Holds a mower's cutter motor and moves it up and down to set the grass height. Datum: centre of the motor's mounting face, z up, y to the rear, mm.
- Motor: 52 × 55, upright; pilot 14 × 2.5, four M4 screws on radius 19, 8 mm shaft downward. It may reach 100 °C.
- Shaft seal 8 × 16 × 5 below it.
- Guides: two 8 mm steel rods at x ±34, y 48, free from z 14 to 117.
- Lift: a cam pushes up at x 0, y 51, z 53 in the top position, and lowers by 30. It is a ring 34 mm across that turns about x 0, y 66; its high end stays at z 53 when the unit is down, and the yoke must clear it. The unit sinks by its own weight, about 10 N.
- Bellows: 57 mm neck round the foot, z −2.5 to 1.
- Passes a 67 mm opening at z 25.
- Ceiling: z 90 over the motor, 120 over the rods.
- Torque 0.3 N·m peak. 20,000 a year.

It must never jam on the way down, and that decides the guides. The left sleeve is 64 mm long, while the motor's axis is 59 mm from its rod. It slides freely until friction reaches 64 / (2 × 59) = 0.54. The right sleeve only stops turning: its hole is 8.2 mm one way and 9.2 mm the other at its narrowest, so the rods' spacing needn't be exact. At 0.3 N·m it takes 4.4 N.

The motor stands in a cup with a 2.7 mm wall, 58 mm across at the foot, where the bellows grips. A 14.1 mm bore takes the motor's pilot and keeps the shaft central in its seal, which sits in a nose below.

A yoke near the top joins cup and sleeves, with a rib to each. From it hangs a finger with a ball end of 2.5 mm radius, which rides on the cam.

PA6-GF30 stays stiff beside a hot motor. The piece is injection moulded; the long guide bore is drilled afterwards, since draft would make it loose at one end.

CAD program (build123d, mm):

```python
"""Motor carrier. The datum, the centre of the motor's mounting face, lies at (0, -136, 97) here."""

import math
from build123d import *

WALL = 3
INNER_R = WALL / 2
ROOT_R = WALL / 4
ADD = Mode.ADD
CUT = Mode.SUBTRACT
APART = Mode.PRIVATE
DISC_Y = -136
KNOB_Y = -70
RODS = [(-34, -88), (34, -88)]
ROD = (8, 120)
SLEEVES = [(142, 206), (142, 170)]  # the long one guides, and is longer than the weight's offset so that it cannot cock; the slotted one stops the turning
GUIDE_BORE = 8.2
CARRIER_Z = 94
YOKE_Z = 157
CUTTER_MOTOR = (52, 55)
MOTOR_SCREW_R = 19
CUTTER_SEAL = (8, 16, 5)
MOTOR_PILOT = (14, 2.5)  # centres the shaft in its seal
YOKE = [(27, -146), (44.5, -80, 7), (26, -80, 3), (18, -91, 3), (3.5, -91, 1), (3.5, -81.5, 3)]
CAM_R = 15
FINGER_R = 2.5
FINGER_Z = 152.5
TOWER_TOP = 190


def tan(degrees):
    return math.tan(math.radians(degrees))


def polar(radius, degrees):
    return radius * math.cos(math.radians(degrees)), radius * math.sin(math.radians(degrees))


def both(half):
    """A symmetric outline from the corners of its right half."""
    return [*half, *((-x, *rest) for x, *rest in reversed(half))]


def oblong(half_w, y0, y1, r, x=0):
    return [(x + half_w, y0, r), (x + half_w, y1, r), (x - half_w, y1, r), (x - half_w, y0, r)]


def contour(corners, z=0, grow=0, on=Plane.XY):
    """The closed wire through corners (x, y, radius) at height z of a plane, moved outward by grow."""
    points = [Vector(c[0], c[1], z) for c in corners]
    hand = math.copysign(1, sum(a.X * b.Y - b.X * a.Y for a, b in zip(points, points[1:] + points[:1])))
    turns = []
    for k, p in enumerate(points):
        a, b = (p - points[k - 1]).normalized(), (points[(k + 1) % len(points)] - p).normalized()
        bend, out = math.atan2(a.cross(b).Z, a.dot(b)), Vector((a + b).Y, -(a + b).X).normalized() * hand
        p, convex = p + out * (grow / math.cos(bend / 2)), math.copysign(1, bend * hand)
        r = max(corners[k][2] + grow * convex, 0.3) if len(corners[k]) > 2 and corners[k][2] else 0
        leg = r * abs(math.tan(bend / 2))
        turns.append((p - a * leg, p - out * (convex * r * (1 / math.cos(bend / 2) - 1)), p + b * leg))
    edges = []
    for (start, middle, end), after in zip(turns, turns[1:] + turns[:1]):
        edges += [Edge.make_three_point_arc(start, middle, end)] if (end - start).length > 1e-6 else []
        edges += [Edge.make_line(end, after[0])] if (after[0] - end).length > 1e-6 else []
    return Wire(edges).moved(on.location)


def pad(corners, z0, z1, grow=0, draft=0, mode=ADD, on=Plane.XY):
    """Extrudes an outline from z0 to z1; it narrows toward z1 by the draft."""
    if draft:
        return loft([Face(contour(corners, z0, grow, on)), Face(contour(corners, z1, grow - abs(z1 - z0) * tan(draft), on))], ruled=True, mode=mode)
    return extrude(Face(contour(corners, z0, grow, on)), z1 - z0, dir=on.z_dir, mode=mode)


def turn(profile, places=(Location(),), mode=ADD):
    """Revolves a profile (r, z, radius) about z, at each place."""
    body = revolve(Face(contour(profile, on=Plane.XZ)), Axis.Z, mode=APART)
    add([body.moved(p if isinstance(p, Location) else Pos(*p)) for p in places], mode=mode)


def pins(places, z0, z1, d, draft=0.0, mode=ADD):
    """Round bosses or holes of diameter d at z0, which narrow toward z1 by the draft."""
    turn([(0, z0), (d / 2, z0), (d / 2 - abs(z1 - z0) * tan(draft), z1), (0, z1)], places, mode)


def rib(points, on, root, thick, draft=0.6, mode=ADD):
    """An upright rib through points (u, z), along the x of a level plane; it thins with the distance from z = root."""
    taper = math.copysign(tan(draft), sum(z - root for _, z in points))
    near, far = ([on.from_local_coords((u, face * (thick / 2 - (z - root) * taper), z)) for u, z in points] for face in (-1, 1))
    walls = [near, far, *([near[k - 1], near[k], far[k], far[k - 1]] for k in range(len(points)))]
    body = Solid(Shell([Face(Wire.make_polygon(wall)) for wall in walls])).fix()
    return body if mode == APART else add(body, mode=mode)


def sharp_edges(part, where, inside=True, least=30):
    """The inside corners, or the outside ones, whose middle lies where it is asked and whose faces turn by least degrees or more."""
    first, found = {}, []
    for face in part.faces():
        for edge in (edge for edge in face.edges() if edge.length > 0.1 and where(edge @ 0.5)):
            normal = face.normal_at(edge @ 0.5)
            before = first.setdefault(edge, normal)
            if before.get_angle(normal) >= least and (before.cross(normal).dot(edge % 0.5) > 0) == inside:
                found.append(edge)
    return found


def blend(piece, radius, where=lambda middle: True, inside=True, least=30):
    """Rounds those corners of the piece in hand."""
    fillet(sharp_edges(piece.part, where, inside, least), radius)


def at_level(*heights):
    return lambda middle: any(abs(middle.Z - z) < 0.01 for z in heights)


MOTOR_SCREWS = [polar(MOTOR_SCREW_R, 45 + 90 * k) for k in range(4)]
MOTOR_Z = CARRIER_Z + WALL

# The cutter motor's cup, with a yoke that slides on the two rods and a finger that rides on the cam
bore, pilot, top, middle = CUTTER_MOTOR[0] / 2 + 0.3, MOTOR_PILOT[0] / 2 + 0.05, YOKE_Z + WALL, Pos(0, DISC_Y)
finger = [(0, KNOB_Y - CAM_R)]
with BuildPart() as carrier:
    pins([middle], CARRIER_Z, top, 2 * (bore + 2.7), -0.6)
    pins([middle], CARRIER_Z, CARRIER_Z - CUTTER_SEAL[2], CUTTER_SEAL[1] + 5, 1)
    pad(both(YOKE), YOKE_Z, top)
    pins([middle], YOKE_Z, top, 2 * (bore + 5.2))
    blend(carrier, INNER_R, at_level(CARRIER_Z, YOKE_Z))
    for (x, y), (foot, head) in zip(RODS, SLEEVES):
        turn([(0, foot), (6.8, foot), (7, YOKE_Z), (7 - (head - YOKE_Z) * tan(0.7), head), (0, head)], [(x, y)])
        start = Vector(math.copysign(bore + 2.1, x), DISC_Y + 2)
        way, high = Vector(x, y) - start, min(head - 2, TOWER_TOP - 2 * WALL)
        rib([(0, top - 1), (0, top + 2), (way.length - 9, high), (way.length - 5.5, high), (way.length - 5.5, top - 1)], Plane(start, way, (0, 0, 1)), top - 1, 2.2)
    blend(carrier, ROOT_R, at_level(top))
    pins(finger, FINGER_Z, YOKE_Z, 2 * FINGER_R, -2)
    with Locations((*finger[0], FINGER_Z)):
        Sphere(FINGER_R, arc_size1=-90, arc_size2=0, align=(Align.CENTER, Align.CENTER, Align.MAX))
    pins([middle], MOTOR_Z, top, 2 * bore, -0.6, CUT)
    blend(carrier, INNER_R, at_level(MOTOR_Z))
    turn([(0, CARRIER_Z - CUTTER_SEAL[2]), (CUTTER_SEAL[1] / 2 - 0.04, CARRIER_Z - CUTTER_SEAL[2]), (CUTTER_SEAL[1] / 2 - 0.04, CARRIER_Z), (pilot, CARRIER_Z), (pilot, MOTOR_Z), (0, MOTOR_Z)], [middle], CUT)
    pins([middle * Pos(*p) for p in MOTOR_SCREWS], CARRIER_Z, MOTOR_Z, 4.5, mode=CUT)
    pins(RODS[:1], *SLEEVES[0], GUIDE_BORE, mode=CUT)
    for end in SLEEVES[1]:
        pad(oblong(GUIDE_BORE / 2 + 0.5, RODS[1][1] - GUIDE_BORE / 2, RODS[1][1] + GUIDE_BORE / 2, ROD[0] / 2, RODS[1][0]), YOKE_Z, end, 0, -0.6, CUT)

result = carrier.part
```
